We need the bar that joins the left and right corners of a drone's frame, at front and rear. Measure from its middle, x along it. At each end it pushes onto a corner block's spigot, 25.7 mm wide, 35.7 mm high and 50 mm long, and stops at a shoulder; the two shoulders are 324 mm apart. The joint must have no play. A flat plate lies on its outer face, 15 mm from the spigots' axis, and is held by M6 bolts that pass right through bar and spigots at x = ±125 and ±149, at mid-height. The arms lift at both ends and bend the bar upward with 265 N m. It may be up to 50 mm high. It works outdoors in rain. We build 400 a year.

A box section fits over the spigots and is stiff for its weight. I take 6061-T6 box tube, 30 x 40 mm with 2 mm walls, sawn to 324 mm. Its inside is 26 x 36 mm, which leaves 0.15 mm all round. Epoxy fills that, so nothing can shift.

Standing on its narrow side, the section has a modulus of 2,946 mm3. The 265 N m give 90 MPa, well under the alloy's yield.

The eight 6.6 mm wall holes are drilled in a jig. They sit at mid-height, where bending leaves the walls unstressed. All four bolts run through the spigots, which end 112 mm from the middle, so tightening can't crush the box. Black anodising keeps the weather off.

The model, in build123d:

```python
"""Cross bar."""

import math
from build123d import *

RAIL_X = 187
CLEAR = {3: 3.4, 4: 4.5, 5: 5.5, 6: 6.6}
BAR_W = 30
BAR_H = 40
BOX_WALL = 2
SHOULDER = 25
BAR_LENGTH = 2 * (RAIL_X - SHOULDER)
BAR_BOLTS_X = (125, 149)
HANGING = (Align.CENTER, Align.CENTER, Align.MAX)


def drill(points, out, d, depth, point=False, lead=0.0):
    """Holes from a face that looks along out, with the drill's point or a lead-in."""
    mouths = [Plane(p, z_dir=out) for p in points]
    with Locations(*mouths):
        Cylinder(d / 2, depth, align=HANGING, mode=Mode.SUBTRACT)
        if lead:
            Cone(d / 2, d / 2 + lead, lead, align=HANGING, mode=Mode.SUBTRACT)
    if point:
        with Locations(*[m.offset(-depth) for m in mouths]):
            Cone(0, d / 2, d / 2 * math.tan(math.radians(20)), align=HANGING, mode=Mode.SUBTRACT)


with BuildPart() as bar:
    with BuildSketch(Plane.YZ):
        RectangleRounded(BAR_W, BAR_H, BOX_WALL)
        Rectangle(BAR_W - 2 * BOX_WALL, BAR_H - 2 * BOX_WALL, mode=Mode.SUBTRACT)
    extrude(amount=BAR_LENGTH / 2, both=True)
    drill([(s * x, BAR_W / 2, 0) for x in BAR_BOLTS_X for s in (1, -1)], (0, 1, 0), CLEAR[6], BAR_W)

result = bar.part
```
